This is the lower frame of a 1.2 kg indoor robot car, 3,000 a year. Measure from the floor's upper face, on the centreline at the front axle. Two 4.5 mm kingpin journals turn in it at 42 mm each side. M3 pillars for the deck, 40 mm up, stand at ±25, 36.2 ahead, and ±39.5, 166 behind; M2.5 posts at ±35, 18.5 ahead. A steering bracket takes M3 screws from above at ±25.5, 25 and 15.6 ahead.

Two gear motors lie 140 behind and 13.5 up, faces 44.5 from centre: 7 mm boss, M2.5 threads 8.5 fore and aft, 41 mm long plus 9.5 mm of shaft. The front tyres (67 mm, inner faces 11.5 outside the kingpins) swing 32°; the rear tyres start at 51 from centre. A battery slides out sideways 19.5 up, 53 to 91 behind. A front wheel may take a 30 N knock.

One folded sheet can be both floor and motor mount, so I use 1.5 mm 5052-H32, laser cut and bent into a channel 92 mm wide. The walls start 58 mm behind the axle, clear of the front wheels. Beside the battery they stand 19 mm above the floor, 0.5 mm under its path, and at the motors they rise to 37 mm.

With one motor in place, 48 mm is left across the channel, and the second needs 50.5 mm with its shaft. It can't slide straight into a round hole, so each wall has a 7.4 mm slot, open at the top, and the motors drop in.

Ahead of the walls the floor narrows to 60 mm, then widens to 95 mm at the kingpins. That leaves 5.5 mm from kingpin centre to edge and about 4 mm to the turned tyres. The kingpin holes are 4.6 mm. The steering bracket gets 4.2 mm holes for clinch nuts, because 1.5 mm is only three M3 threads. Each wall also has three windows, the lowest 6.7 mm from the bend. A fourth, 5 mm lower, would start 1.7 mm from it. This sheet needs about 4.5 mm there (two thicknesses plus the bend radius), or the bend pulls a cut-out out of shape, so I leave that window out. The rear pillar holes end 1.8 mm from the bend and can't move, as the pillars' places are fixed. They are therefore not laser cut but drilled to 3.4 mm after bending, from below, where the walls don't hinder the drill. That costs one more operation on each frame.

CAD program (CadQuery, mm):

```python
"""Pan: the car's lower frame.

The origin is on the ground under the middle of the front axle, 20 mm below the upper face of the pan's floor; +x is the car's left and +y its rear.
"""

import cadquery as cq

T = 1.5
BEND_R = 1.5
CLEAR = {1.6: 1.8, 2: 2.4, 2.5: 2.9, 3: 3.4, 4: 4.5}  # clearance holes
CLINCH_HOLE = 4.2
WHEELBASE = 140
TYRE_R = 33.5
AXLE_Z = TYRE_R
PAN_Z = 20
HALF_W = 46
TAIL_Y = 171
WALL_FROM, WALL_LOW, WALL_HIGH = 58, 39, 57
PILLARS = [(s * x, y) for x, y in ((25, -36.2), (39.5, 166)) for s in (1, -1)]
POSTS = [(35, -18.5), (-35, -18.5)]
KINGPIN_X = 42
PIVOT_HOLE = 4.6
BRACKET_SCREWS = [(s * 25.5, y) for s in (1, -1) for y in (-25, -15.6)]
MOTOR_HOLES = 17
MOTOR_BOSS_D = 7


def outline(corners):
    """A closed sketch through corners (u, v), or (u, v, radius) where it is rounded."""
    points = [c[:2] for c in corners]
    sketch = cq.Sketch().polygon(points + points[:1])
    for u, v, *radius in corners:
        if radius:
            sketch = sketch.reset().vertices(cq.selectors.NearestToPointSelector((u, v, 0))).fillet(radius[0])
    return sketch.reset()


def both_sides(corners):
    """The corners of a symmetric outline, from those of one half."""
    return corners + [(-u, *rest) for u, *rest in reversed(corners)]


under, flat = PAN_Z - T, HALF_W - T - BEND_R
side_view = cq.Workplane("YZ", origin=(-HALF_W - 1, 0, 0))
side_reach = 2 * (HALF_W + 1)

channel = (
    cq.Workplane("XY", origin=(0, WALL_FROM, under))
    .box(2 * HALF_W, TAIL_Y - WALL_FROM, WALL_HIGH - under, centered=(True, False, False))
    .edges("|Y and <Z")
    .fillet(BEND_R + T)
    .faces(">Z or <Y or >Y")
    .shell(-T)
)
walls = outline([(WALL_FROM, 0), (WALL_FROM, 31, 2), (66, WALL_LOW, 2), (94, WALL_LOW, 1), (111.5, WALL_HIGH, 1), (160, WALL_HIGH, 2), (TAIL_Y, 46, 2), (TAIL_Y, 0)])
pan = channel.intersect(side_view.placeSketch(walls).extrude(side_reach))

nose = [(28, -40.5, 3), (47.5, -6, 4), (47.5, 5, 4), (30, 30, 4), (30, 42, 4), (flat, WALL_FROM - 3), (flat, WALL_FROM)]
pan = pan.union(cq.Workplane("XY", origin=(0, 0, under)).placeSketch(outline(both_sides(nose))).extrude(T))

for z, end in ((28.2, 96), (33.2, 96.5)):  # cut-outs stay 4.5 or more from the bend
    pan = pan.cut(side_view.polyline([(66, z), (end, z), (end + 2.3, z + 2.3), (68.3, z + 2.3)]).close().extrude(side_reach))
window = outline([(107, 28.5, 1), (112, 28.5, 1), (112, 36.5, 1), (107, 36.5, 1)])
pan = pan.cut(side_view.placeSketch(window).extrude(side_reach))

# the motors drop into open slots
motor_slot = (
    cq.Workplane("YZ", origin=(-HALF_W - 1, 0, 0))
    .pushPoints([(WHEELBASE, WALL_HIGH)])
    .slot2D(2 * (WALL_HIGH - AXLE_Z) + MOTOR_BOSS_D + 0.4, MOTOR_BOSS_D + 0.4, 90)
    .extrude(side_reach)
)
motor_screws = (
    cq.Workplane("YZ", origin=(-HALF_W - 1, 0, 0))
    .pushPoints([(WHEELBASE + s * MOTOR_HOLES / 2, AXLE_Z) for s in (1, -1)])
    .circle(CLEAR[2.5] / 2)
    .extrude(side_reach)
)
pan = pan.cut(motor_slot).cut(motor_screws)

floor = cq.Workplane("XY", origin=(0, 0, PAN_Z))
pan = (
    pan.copyWorkplane(floor)
    .pushPoints(PILLARS)
    .hole(CLEAR[3])  # the rear two, 1.8 from the bend, are drilled after bending
    .pushPoints(POSTS)
    .hole(CLEAR[2.5])
    .pushPoints(BRACKET_SCREWS)
    .hole(CLINCH_HOLE)
    .pushPoints([(KINGPIN_X, 0), (-KINGPIN_X, 0)])
    .hole(PIVOT_HOLE)
)

result = pan
```
